Rear half of a toy robot's left forearm with its closed fist. It turns at the elbow by hand and carries a light shield. Datum: the centre of the elbow bearing's upper face, on the plane where front and back halves meet. Positions are (outward, up).

- The elbow's axis lies in that plane and slopes 45° down and outward. Its journal is 11.2 mm across and 4.7 mm long, from 0.2 mm above the datum, with a 12 mm rubber ring at the middle for friction. Beyond it is a 16 mm flange, which ends 8 mm from the datum.
- A lug 4 mm wide on the flange reaches 10.5 mm from the axis. This half must stop it after 60°.
- The shield's tenon enters at (20.6, -3.1), square to a face that leans 20° inward at the top. Neck 22 × 9 mm and 3.2 mm long; flange 26 × 13 × 2.2 mm.
- The front half has 4.6 mm spigots at (18.8, -38.8) and (8.8, -19.8).
- Knocks and drops indoors; 100,000 a year.

Splitting the forearm on the elbow's axis lets two plain ABS mouldings close round a finished joint. Each half holds half of the 11.5 mm bore, in a wall about 4.2 mm thick between the bearing face and the journal's flange. The bore squeezes the rubber ring by 0.25 mm all round, and that friction holds the pose.

The shield is held the same way. A notch 4.6 mm deep in a 3 mm wall takes half of its tenon's neck, and the flange is trapped behind that wall. The shield needs no screw or cement.

A rib that starts 8.4 mm behind the seam meets the journal's lug at the 60° end of the turn. It lies 0.1 to 2.5 mm below the elbow's axis, measured square to it, and clears the flange by 0.4 mm. There it meets the lug's flat side, and they overlap by 1.9 mm, of which the bearing's play takes 0.15 mm. A rib beyond the lug's tip, 10.1 mm behind the seam and 2.3 to 4.7 mm below the axis, would catch only the lug's corner: they would overlap by 0.34 mm at most, less the same play, and a knock could drive the lug past the stop.

The shell is 1.8 mm thick, and the thumb and fingers are hollow blocks, so the fist does not sink. Two tubes sink the heads of 2.6 mm screws from behind and register on the front half's spigots. Shallow grooves mark wrist, cuff and fingers, and all of them draw straight to the rear.

The part in FreeCAD (millimetres):

```python
"""Left forearm back, in its place on the robot: x runs outward from the robot's middle, y to the rear from the seam, z up from the floor.
The datum, the centre of the elbow bearing's upper face, is at (78.2, 0, 169.8)."""

import math
import FreeCAD as App
import Part
from FreeCAD import Vector

WALL = 1.8
FLOOR = 1.4
DRAFT, SHELL_DRAFT, PIN_DRAFT = 1.0, 1.5, 0.7
GAP = 0.1
PLAY = 0.3
RELIEF, SEAM_WIDE = 0.5, 0.9  # how far a panel stands out or a seam sinks in, and a seam's width
FAR = 60  # beyond any shell's wall
BIG = dict(clear=2.9, spigot=4.6, bore=5.4, tube=8.0)
SPIGOT_HIGH = 1.0
ELBOW_AT, ELBOW_SLOPE, ELBOW_RANGE = (66, 182), 45, 60
ELBOW_FACE = 17.3
ELBOW_JOURNAL = (5.6, 21.6, 8, 25.3)
ELBOW_LUG = 2  # half width of the stop on the journal's flange
FOREARM = [(117, 89, 97, 6, 0.6), (122, 84, 102, 13, 0.65), (132, 79, 104.4, 17, 0.7), (145, 73, 105, 18.5, 0.75),
    (155, 70, 104, 18.5, 0.75), (168, 70, 100, 17, 0.74), (187, 70, 94, 11.5, 0.72)]
THUMB = [(67.5, 138), (74, 136), (89, 141.5), (84, 149), (75, 152.5), (68, 149)]
FINGERS = [(68, 133.5), (74, 133), (87, 138.2), (93.5, 126), (90, 119), (79, 116.5), (70, 118)]
KNUCKLE = ((76, 121.5), 7.5)
FOREARM_SCREWS, WRIST = [(97, 131), (87, 150)], [(88, 149), (96, 153.5), (106, 153)]
CUFF_SEAM, FINGER_SEAM = [(83.6, 172), (83.2, 159), (88, 149.4)], [(73, 130), (79.3, 124.5), (85.5, 128.8)]
FIST_Y = (18, 16.6)  # how far thumb and fingers stand out
MUZZLE_AT, BARREL_TILT, MOUNT_V = (133, 127), 20, 18.5
MOUNT_U = (38, 60)
MOUNT_WIDE = 9
MOUNT_WALL = 3
REAR = Vector(0, 1, 0)


def tan(degrees):
    return math.tan(math.radians(degrees))


def polar(centre, radius, degrees):
    return (centre[0] + radius * math.cos(math.radians(degrees)), centre[1] + radius * math.sin(math.radians(degrees)))


def rect(u0, u1, v0, v1):
    return [(u0, v0), (u1, v0), (u1, v1), (u0, v1)]


def stripe(line, across, up):
    """The outline between a line and its copy, shifted across and up."""
    return [*line, *((u + across, v + up) for u, v in line[::-1])]


def sketch(points, inset=0.0, r=0.0, height=0.0):
    """The edges of a polygon of (x, z) at y = height, moved inward by inset; its corners are rounded by r."""
    if sum(a[0] * b[1] - a[1] * b[0] for a, b in zip(points, [*points[1:], points[0]])) < 0:
        points = points[::-1]
    spots, bends = [Vector(x, height, z) for x, z in points], []
    for k, p in enumerate(spots):
        a, b = (p - spots[k - 1]).normalize(), (spots[(k + 1) % len(spots)] - p).normalize()
        turn = math.atan2(a.x * b.z - a.z * b.x, a.dot(b))
        p = p + Vector(-a.z - b.z, 0, a.x + b.x) * (inset / (1 + a.dot(b)))
        if r:
            radius = max(r - inset * math.copysign(1, turn), 0.2)
            reach = radius * abs(math.tan(turn / 2))
            middle = p + (b - a).normalize() * (radius * (1 / math.cos(turn / 2) - 1))
            bends.append((p - a * reach, middle, p + b * reach))
        else:
            bends.append((p, p, p))
    edges = []
    for (start, middle, end), after in zip(bends, [*bends[1:], bends[0]]):
        if r:
            edges.append(Part.Arc(start, middle, end).toShape())
        edges.append(Part.makeLine(end, after[0]))
    return edges


def flank(a, b):
    """The face between an edge and its like on the next level."""
    if isinstance(a.Curve, Part.Line):
        a0, a1 = [v.Point for v in a.Vertexes]
        b0, b1 = [v.Point for v in b.Vertexes]
        return Part.Face(Part.makePolygon([a0, a1, b1, b0, a0]))
    return Part.makeRuledSurface(a, b)


def closed(faces):
    skin = Part.Compound(faces)
    skin.sewShape()
    return Part.Solid(skin.Shells[0])


def pad(points, *levels, r=0.0):
    """An outline lofted through levels (height, inset)."""
    rings = [sketch(points, inset, r, height) for height, inset in levels]
    faces = [Part.Face(Part.Wire(rings[0])), Part.Face(Part.Wire(rings[-1]))]
    for low, high in zip(rings, rings[1:]):
        faces += [flank(a, b) for a, b in zip(low, high)]
    return closed(faces)


def prism(points, start, end, draft=DRAFT, inset=0.0):
    """An outline extruded from start to end, narrowing by draft."""
    return pad(points, (start, inset), (end, inset + (end - start) * tan(draft)))


def slopes(values, steps):
    """Rates at each row of a curve that passes through all rows and never overshoots them."""
    rates = [(b - a) / h for a, b, h in zip(values, values[1:], steps)]
    return [rates[0], *(2 * p * q / (p + q) if p * q > 0 else 0 for p, q in zip(rates, rates[1:])), rates[-1]]


def bezier(poles):
    curve = Part.BezierCurve()
    curve.setPoles(poles)
    return curve.toShape()


def bezier_face(poles):
    surface = Part.BezierSurface()
    surface.increase(3, 3)
    for i, row in enumerate(poles, 1):
        for j, pole in enumerate(row, 1):
            surface.setPole(i, j, pole)
    return surface.toShape()


def body(rows, wall=0.0):
    """Half a sculpted link, lofted upward and standing on the parting, y = 0; its lower end is round and its upper end flat.
    A row is (z, from x, to x, height, fullness); fullness 0.55 is an ellipse and 1 nearly square.
    With wall it is the room inside."""
    steps = [math.hypot(b[0] - a[0], max(abs(b[i] - a[i]) for i in (1, 2, 3))) for a, b in zip(rows, rows[1:])]
    run = slopes([r[0] for r in rows], steps)
    rates = [slopes([r[i] for r in rows], steps) for i in (1, 2, 3)]
    nets, lean, last = [], tan(SHELL_DRAFT), len(rows) - 1
    for k, (z, x0, x1, high, full) in enumerate(rows):
        keys = []
        for value, rate, inward in zip((x0, x1, high), rates, (1, -1, -1)):
            length = math.hypot(run[k], rate[k])
            along, across = -rate[k] / length * inward, run[k] / length * inward
            if k == 0:
                along, across = 1, inward * 0.2
            elif k == last:
                along = -1
            keys.append((z + wall * along, value + wall * across))
        (z0, x0), (z1, x1), (zc, high) = keys
        xc, tilt = (x0 + x1) / 2, lean * (1 - 2 * (z - rows[0][0]) / (rows[-1][0] - rows[0][0]))
        net = [(x0, 0, z0), (x0 + lean * full * high, full * high, z0), (xc + (x0 + lean * high - xc) * full, high, zc), (xc, high, zc),
            (xc + (x1 - lean * high - xc) * full, high, zc), (x1 - lean * full * high, full * high, z1), (x1, 0, z1)]
        nets.append([Vector(u, v, w + tilt * v) for u, v, w in net])
    ways = [[Vector(*w) for w in zip(*(slopes([n[j][i] for n in nets], steps) for i in range(3)))] for j in range(7)]
    for way in ways:
        way[0] = Vector(way[0].x * 1.7, way[0].y * 1.7, way[0].z * 0.15)
    faces, rise, fall = [], [], []
    for k, h in enumerate(steps):
        strands = [[nets[k][j], nets[k][j] + ways[j][k] * (h / 3), nets[k + 1][j] - ways[j][k + 1] * (h / 3), nets[k + 1][j]] for j in range(7)]
        faces += [bezier_face(strands[:4]), bezier_face(strands[3:])]
        rise.append(bezier(strands[0]))
        fall.append(bezier(strands[6][::-1]))
    for net in (nets[0], nets[-1]):
        faces.append(Part.Face(Part.Wire([bezier(net[:4]), bezier(net[3:]), Part.makeLine(net[6], net[0])])))
    rims = [*rise, Part.makeLine(nets[-1][0], nets[-1][6]), *fall[::-1], Part.makeLine(nets[0][6], nets[0][0])]
    faces.append(Part.Face(Part.Wire(rims)))
    return closed(faces)


def sunk_hole(at):
    """The socket for a spigot, the screw's clearance hole and the bore that sinks its head."""
    x, z = at
    seat, bore = SPIGOT_HIGH + FLOOR, BIG["bore"] / 2
    return [Part.makeCylinder((BIG["spigot"] + 0.2) / 2, SPIGOT_HIGH + 1, Vector(x, -1, z), REAR),
        Part.makeCylinder(BIG["clear"] / 2, seat + 1, Vector(x, 0, z), REAR),
        Part.makeCone(bore, bore + FAR * tan(PIN_DRAFT), FAR - seat, Vector(x, seat, z), REAR)]


def on_elbow(along, across):
    """(x, z) of a place along the elbow's axis, and across it upward."""
    return polar(polar(ELBOW_AT, along, -ELBOW_SLOPE), across, 90 - ELBOW_SLOPE)


def elbow_rect(start, end, low, high):
    return [on_elbow(start, low), on_elbow(end, low), on_elbow(end, high), on_elbow(start, high)]


def on_mount(v, u):
    """(x, z) of a place on the shield's mount: u runs up along its leaning face, v square to it into the forearm, both from MUZZLE_AT."""
    return polar(polar(MUZZLE_AT, u, 90 + BARREL_TILT), v, 180 + BARREL_TILT)


def mount_rect(v0, v1, u0, u1):
    return [on_mount(*p) for p in rect(v0, v1, u0, u1)]


def below(inset):
    """The space that the elbow's face and the shield's mount leave to the forearm."""
    return prism(elbow_rect(ELBOW_FACE, 2 * FAR, -FAR, FAR), 0, 30, DRAFT, inset).common(
        prism(mount_rect(MOUNT_V, 2 * FAR, -FAR, 2 * FAR), 0, 30, DRAFT, inset))


def block(outline, deep, inset):
    return pad(outline, (0, inset), (deep - 3 - inset / 2, inset + 0.35), (deep - inset, inset + 2.4 - inset / 3), r=3)


journal, journal_end, flange, end = ELBOW_JOURNAL

(knuckle_x, knuckle_z), knuckle_d = KNUCKLE
tip = knuckle_d / 2 - 3.2 * tan(DRAFT)
knuckle = [Part.makeCone(knuckle_d / 2, tip, 2.5, Vector(knuckle_x, 14, knuckle_z), REAR),
    Part.makeCone(tip, tip - 0.7, 0.7, Vector(knuckle_x, 16.5, knuckle_z), REAR)]
forearm = body(FOREARM).common(below(0)).multiFuse([block(THUMB, FIST_Y[0], 0), block(FINGERS, FIST_Y[1], 0), *knuckle])

room = body(FOREARM, WALL).common(below(WALL)).multiFuse([block(THUMB, FIST_Y[0], WALL), block(FINGERS, FIST_Y[1], WALL)])
bearing_wall = prism(elbow_rect(ELBOW_FACE, journal_end - 0.1, -8.6, 8.6), 0, FAR, -PIN_DRAFT)
turn = math.radians(ELBOW_RANGE)
deep = flange + 0.4  # the rear rib clears the flange, and its lower edge meets the lug's flat side at the end of the turn
across = (deep * math.cos(turn) - ELBOW_LUG) / math.sin(turn) - 1.2
stop = prism(elbow_rect(ELBOW_FACE + 1, end + 0.6, -across - 1.2, -across + 1.2), deep, FAR, -PIN_DRAFT)
mount = prism(mount_rect(MOUNT_V - 1, MOUNT_V + MOUNT_WALL - 0.05, MOUNT_U[0] - 8, MOUNT_U[1] + 6), 0, FAR, -0.52)
tubes = [Part.makeCone(BIG["tube"] / 2, BIG["tube"] / 2 + FAR * tan(PIN_DRAFT), FAR, Vector(x, 0, z), REAR) for x, z in FOREARM_SCREWS]
forearm = forearm.cut(room.cut([bearing_wall, stop, mount, *tubes]))
forearm = forearm.cut([tool for at in FOREARM_SCREWS for tool in sunk_hole(at)])

elbow_axis = Vector(math.cos(math.radians(ELBOW_SLOPE)), 0, -math.sin(math.radians(ELBOW_SLOPE)))
bearing = Part.makeCylinder(journal + PLAY / 2, journal_end + 0.5 - (ELBOW_FACE - 1),
    Vector(ELBOW_AT[0], 0, ELBOW_AT[1]) + elbow_axis * (ELBOW_FACE - 1), elbow_axis)
notch = prism(mount_rect(MOUNT_V - 1, MOUNT_V + MOUNT_WALL + 0.6, MOUNT_U[0] - GAP, MOUNT_U[1] + GAP), -0.01, MOUNT_WIDE / 2 + GAP, PIN_DRAFT)
forearm = forearm.cut([bearing, notch])

core = body(FOREARM, 0.45)
seams = [prism(outline, 0, 30, -DRAFT).cut(core) for outline in (stripe(WRIST, 0, SEAM_WIDE), stripe(CUFF_SEAM, SEAM_WIDE, 0))]
finger_seam = prism(stripe(FINGER_SEAM, 0, 1.3 * SEAM_WIDE), FIST_Y[1] - RELIEF, 30, -DRAFT)
forearm = forearm.cut([*seams, finger_seam])

result = forearm.removeSplitter()
Part.show(result)
```
